Where a servo's lead leaves the case, it needs sealing against splashes and protection from tugs and sharp bends. The lead is three 1.2 mm cores side by side, and its axis is the datum: the case wall is 0.9 mm thick and has a notch round that axis, 4.7 mm wide and 2.4 mm high, open at the bottom until a cover closes it. Its mouth flares to 5.3 mm over the lowest 0.5 mm, to lead the piece in. Inside the wall there is room 5.6 mm wide, 1.6 mm deep and down to 2.1 mm below the axis. The piece is threaded onto the lead before soldering and slid into the notch from below, 100,000 times a year.

A soft TPE moulding can seal and grip without glue. Its neck is 4.9×2.6 mm, 0.2 mm more than the notch each way. Only at the flared mouth does it start up to 0.2 mm short of each side; its section has 8.7 mm² of rubber for 8.0 mm² of room round the cores, so the squeeze pushes rubber into these corners too. When the cover closes, the 0.7 mm of rubber above and below the cores is squeezed to 0.6 mm, about 15 %, which holds the lead.

A collar outside and a flange inside, both 5.5×3.4 mm, overlap the notch by 0.4 mm at its sides (0.1 mm at the bottom of the flare) and 0.5 mm at its top, so a tug in either direction meets the wall. The groove between them is 0.95 mm wide, for the 0.9 mm wall. The flange is 0.8 mm thick and fits the room inside.

Beyond the collar, a nose 2 mm long tapers to 4.6×2.1 mm; the rubber thins toward its tip, so the lead bends gradually. The slot for the cores is 3.6×1.2 mm and runs right through, formed by a slide in the mould.

CAD program (CadQuery, mm):

```python
"""Grommet. Its origin is on the lead's axis, in the outer face of the case; the nose points to -x."""

import cadquery as cq

WALL = 0.9
LIP_PLAY = 0.05
CORE_D = 1.2
GROMMET_COLLAR, GROMMET_NECK, GROMMET_TIP = (5.5, 3.4), (4.9, 2.6), (4.6, 2.1)
COLLAR_L, NOSE_L, FLANGE_L = 1.2, 2, 0.8

tip = cq.Sketch().rect(*GROMMET_TIP).vertices().fillet(0.4).reset()
collar = cq.Sketch().rect(*GROMMET_COLLAR).vertices().fillet(0.4).reset()

grommet = (
    cq.Workplane("YZ", origin=(-COLLAR_L - NOSE_L, 0, 0))
    .placeSketch(tip, collar.moved(cq.Location((0, 0, NOSE_L))))
    .loft(ruled=True)
)
for x, length in ((-COLLAR_L, COLLAR_L), (WALL + LIP_PLAY, FLANGE_L)):
    grommet = grommet.union(
        cq.Workplane("YZ", origin=(x, 0, 0)).placeSketch(collar).extrude(length)
    )
grommet = grommet.union(
    cq.Workplane("YZ").rect(*GROMMET_NECK).extrude(WALL + LIP_PLAY)
)
grommet = grommet.cut(
    cq.Workplane("YZ").slot2D(3 * CORE_D, CORE_D).extrude(COLLAR_L + NOSE_L, both=True)
)

result = grommet
```
